- Steers a robot's battery into place as an operator slides it in along the floor plate; one stands on each side.
- Battery: 204 mm wide, 390 mm long, 110 mm high, 14 kg, with 4 mm bevels on its nose. Datum: the middle of the seated battery.
- It must stop with its nose 195 mm ahead of the datum, and sit within 1 mm sideways so that its rear screws find their threads.
- The operator works through a hatch and cannot see the nose, so it may arrive 20 mm to one side.
- Braking pushes the battery forward with up to 90 N, shared by both sides.
- The frame's side walls stand 183 mm from the datum on each side. A bulkhead crosses between them, 99 to 105 mm behind the datum; battery and guides pass through its opening, which reaches 120 mm to each side.
- Steel floor, painted after welding. 800 pieces a year.

Three jobs are needed: catch the nose, guide the side and stop the end. One strip of 4 mm S235, 30 mm high, does all three when it is laser-cut, folded and welded on edge to the floor.

The straight side stands 102.5 mm from the middle, which gives the battery 0.5 mm a side. Behind it the mouth flares out by 26 mm over 85 mm, more than the 20 mm the operator may be off. At the front the strip turns in by 35 mm as an end stop. The inside radius there is 4 mm, and the battery's bevelled nose clears it.

Half the braking force at the stop's tip gives 45 N × 35 mm / 80 mm³ = 20 MPa, so 4 mm is ample. The strip is the same above and below its mid-height. Turned over, it serves the other side.

The part in build123d (millimetres):

```python
"""Battery guide. A strip on its edge, drawn about the battery's middle in plan, with z = 0 at the strip's own mid-height, 15 above the floor: a flared mouth, a side and an end stop. The battery slides on the floor."""

import math
from build123d import *

PLATE_T = 4
BATTERY = (204, 390, 110)
GUIDE_H, GUIDE_PLAY, GUIDE_STOP, GUIDE_FLARE = 30, 0.5, 35, (26, 85)  # the battery's guides


def outline(points):
    """A face through corners (x, y) or (x, y, radius)."""
    flat = [p[:2] for p in points]
    area = sum(a[0] * b[1] - a[1] * b[0] for a, b in zip(flat, flat[1:] + flat[:1]))
    with BuildSketch(mode=Mode.PRIVATE) as sketch:
        Polygon(*(flat if area > 0 else flat[::-1]), align=None)
        for x, y, radius in (p for p in points if len(p) > 2 and p[2]):
            fillet(sketch.vertices().sort_by_distance((x, y, 0))[0], radius)
    return sketch.sketch


def shifted(points, by, closed=True):
    """A line of corners moved to its left, with its radii kept concentric."""
    moved = []
    for k, p in enumerate(points):
        here = Vector(p[:2])
        before = (here - Vector(points[k - 1][:2])).normalized()
        after = (Vector(points[(k + 1) % len(points)][:2]) - here).normalized()
        if not closed:
            before, after = (after if k == 0 else before), (before if k == len(points) - 1 else after)
        spot = here + Vector(0, 0, 1).cross(before + after) * (by / (1 + before.dot(after)))
        moved.append((spot.X, spot.Y, *[max(r - math.copysign(1, before.cross(after).Z) * by, 0) for r in p[2:]]))
    return moved


def folded(line, thickness):
    """The section of a bent sheet that lies left of a line of corners; the inner radius is one thickness."""
    turns = [(Vector(b) - Vector(a)).cross(Vector(c) - Vector(b)).Z for a, b, c in zip(line, line[1:], line[2:])]
    face = [line[0], *[(*p, 2 * thickness if turn > 0 else thickness) for p, turn in zip(line[1:], turns)], line[-1]]
    return outline(face + shifted(face, thickness, closed=False)[::-1])


x, y = BATTERY[0] / 2 + GUIDE_PLAY, BATTERY[1] / 2
with BuildPart() as guide:
    extrude(folded([(x + GUIDE_FLARE[0], y + GUIDE_FLARE[1]), (x, y), (x, -y), (x - GUIDE_STOP, -y)], PLATE_T), GUIDE_H / 2, both=True)

result = guide.part
```
